This piece joins a gearbox housing to its motor. Zero is the seam with the housing, plus is toward the motor.

The housing has an 80 mm square face, a 56 mm bore 22.5 deep, four M4 threads at ±34 across and ±22 up, and a 3 mm dowel 34 below the axis, standing out 3 mm. A 25 x 47 x 12 bearing must sit from -20 to -8. The motor's face lies at +27: 80 mm square, pilot 70 h7 x 3, four 5.5 mm holes on a 90 mm circle at 45 degrees. A 44 mm clamp ring turns between +5 and +17. Its screw, at +11 and 15.5 mm off the axis, is tightened from above with a 3 mm key after the motor is on; that opening must then seal.

Motor and controller, about 4.5 kg, hang on it, with 4.9 N m of twist. Up to 85 °C, IP54, 300 a year.

Bearing and motor must share one axis, so I turn both seats in one aluminium piece, from bar already extruded to the 80 mm outline. A 22 mm nose fills the housing's bore and carries the bearing between a shoulder and a circlip. An O-ring groove round the nose seals the seam.

The seat is 0.02 mm under the bearing's size. At 85 °C aluminium outgrows the ring by 0.03 mm, so the ring may creep round, but it can't move endways.

The M4 heads sit in bores 12 mm deep in the back, outside the motor's pilot, so that the motor's flange can lie flat. The motor's own screws get M5 threads 12 mm deep. The clamp ring turns in a 50 mm room, 3 mm clear all round. A 7 mm hole from the top, 15 mm off the axis, lets the key through, and its mouth is tapped M8 x 1 for a taper plug.

The model, in CadQuery:

```python
"""Adapter. Carries the input hub's bearing in its nose, and the motor on its back.

The solid's z = 0 is the seam, +z is toward the motor and +y is up.
CUBE_END, MOTOR_FACE, BEVEL_BACK, NOSE_START and PLUG_X are measured from a point on the axis 48 mm before the seam."""

from math import cos, radians, sin, tan
import cadquery as cq

LEAD = 0.4  # lead-in on shaft ends, spigots and bores
SLIP = 0.03  # spigots and keyed hubs; it comes off the shaft
REGISTER = 0.06  # the motor's shields in their housing, and its pilot in the adapter
WARM_SEAT = 0.02  # an aluminium housing is warmed to take a bearing's outer ring
PIN_PLAY = 0.1  # round a dowel that only clocks a piece
PITCH = {3: 0.5, 4: 0.7, 5: 0.8, 6: 1, 8: 1.25}
CLEAR = {3: 3.4, 4: 4.5, 5: 5.5, 6: 6.6}
HEAD_BORE = {3: 6, 4: 7.5}
DRILL_POINT = tan(radians(20))  # height of a 140 degree point over its radius
B6005_OUTSIDE, B6005_WIDTH = 47, 12
CLIP_47_GROOVE, CLIP_47_SLOT = 49.5, 1.85  # DIN 472
CORD_GROOVE = 2
CORD_DEPTH = 1.2
FRAME = 80
HALF = FRAME / 2
PILOT_LENGTH = 3
CUBE_END = 48
MOTOR_FACE = 75
MOTOR_PILOT = 70
MOTOR_CIRCLE = 90
BEVEL_BACK = 27.5
SHIM = 0.5
BEVEL_BEARING = BEVEL_BACK + SHIM
BEVEL_CLIP = BEVEL_BEARING + B6005_WIDTH
CUBE_EDGE = 4.5
SEAM_BREAK = 0.5
GEAR_ROOM = 44
NOSE_D = 56
NOSE_START = 26
ADAPTER_SCREW = (34, 22)
ADAPTER_SEAT = 15
MOTOR_THREAD = 12
ADAPTER_DOWEL = (0, -34)
DOWEL_DEPTH = 6
PLUG_X, PLUG_Y, PLUG_D, PLUG_SUNK = 59, 15, 8, 0.2
PLUG_PITCH, PLUG_THREAD, PLUG_HOLE = 1, PLUG_D + PLUG_SUNK, 26  # the taper plug draws tight where its thread ends
CLAMP_ROOM = 50


def polar(r, angle):
    return r * cos(radians(angle)), r * sin(radians(angle))


def ring_of(d, angles):
    return [polar(d / 2, a) for a in angles]


MOTOR_HOLES = ring_of(MOTOR_CIRCLE, (45, 135, 225, 315))
ADAPTER_LENGTH = MOTOR_FACE - CUBE_END


def turned(points):
    """A solid of revolution about z, from its half section in (radius, z)."""
    return cq.Workplane("XZ").polyline(points).close().revolve(360, (0, 0, 0), (0, 1, 0))


def tapped(d, depth):
    """A blind thread, and the tap drill's hole two pitches beyond it, into -z."""
    core = (d - PITCH[d]) / 2
    floor = -depth - 2 * PITCH[d]
    return turned([(0, floor - core * DRILL_POINT), (core, floor), (core, -depth), (d / 2, -depth), (d / 2, 0), (0, 0)])


# The square flange
part = (
    cq.Workplane("XY")
    .box(FRAME, FRAME, ADAPTER_LENGTH, centered=(True, True, False))
    .edges("|Z")
    .chamfer(CUBE_EDGE)
    .faces("<Z or >Z")
    .edges()
    .chamfer(SEAM_BREAK)
)

# The nose, with its cord groove
start = NOSE_START - CUBE_END
nose_r = (NOSE_D - SLIP) / 2
cord_r = NOSE_D / 2 - CORD_DEPTH
cord_z = -3 - CORD_GROOVE / 2
part = part.union(turned([
    (0, start),
    (nose_r - LEAD, start),
    (nose_r, start + LEAD),
    (nose_r, cord_z),
    (cord_r, cord_z),
    (cord_r, cord_z + CORD_GROOVE),
    (nose_r, cord_z + CORD_GROOVE),
    (nose_r, 0),
    (0, 0),
]))

# The bore: gear room, bearing seat with its circlip groove, clamp room and motor pilot
gear_r = GEAR_ROOM / 2
seat_r = (B6005_OUTSIDE - WARM_SEAT) / 2
seat_z = BEVEL_BEARING - CUBE_END
clip_r = CLIP_47_GROOVE / 2
clip_z = BEVEL_CLIP - CUBE_END
clamp_r = CLAMP_ROOM / 2
pilot_r = (MOTOR_PILOT - SLIP + REGISTER) / 2
pilot_z = ADAPTER_LENGTH - PILOT_LENGTH - 0.5
part = part.cut(turned([
    (0, start),
    (gear_r + LEAD, start),
    (gear_r, start + LEAD),
    (gear_r, seat_z - LEAD),
    (gear_r + LEAD, seat_z),
    (seat_r, seat_z),
    (seat_r, clip_z),
    (clip_r, clip_z),
    (clip_r, clip_z + CLIP_47_SLOT),
    (seat_r, clip_z + CLIP_47_SLOT),
    (seat_r, 1 - LEAD),
    (seat_r + LEAD, 1),
    (clamp_r, 1),
    (clamp_r, pilot_z - LEAD),
    (clamp_r + LEAD, pilot_z),
    (pilot_r, pilot_z),
    (pilot_r, ADAPTER_LENGTH - LEAD),
    (pilot_r + LEAD, ADAPTER_LENGTH),
    (0, ADAPTER_LENGTH),
]))

# Screws to the cube, sunk from the back
part = (
    part.faces(">Z")
    .workplane(origin=(0, 0, 0))
    .rarray(2 * ADAPTER_SCREW[0], 2 * ADAPTER_SCREW[1], 2, 2)
    .cboreHole(CLEAR[4], HEAD_BORE[4], ADAPTER_LENGTH - ADAPTER_SEAT, ADAPTER_LENGTH)
)

# Threads for the motor
motor_thread = tapped(5, MOTOR_THREAD)
for x, y in MOTOR_HOLES:
    part = part.cut(motor_thread.translate((x, y, ADAPTER_LENGTH)))

# Dowel hole in the seam
dowel_r = (3 + PIN_PLAY) / 2
dowel_hole = turned([
    (0, 0),
    (dowel_r + 0.3, 0),
    (dowel_r, 0.3),
    (dowel_r, DOWEL_DEPTH),
    (0, DOWEL_DEPTH + dowel_r * DRILL_POINT),
])
part = part.cut(dowel_hole.translate((*ADAPTER_DOWEL, 0)))

# Plug hole in the top, for the clamp screw's key
top = cq.Workplane("XZ", origin=(PLUG_Y, HALF, PLUG_X - CUBE_END))
part = part.cut(top.circle((PLUG_D - PLUG_PITCH) / 2).extrude(PLUG_HOLE))
part = part.cut(top.circle(PLUG_D / 2).extrude(PLUG_THREAD))

result = part
```
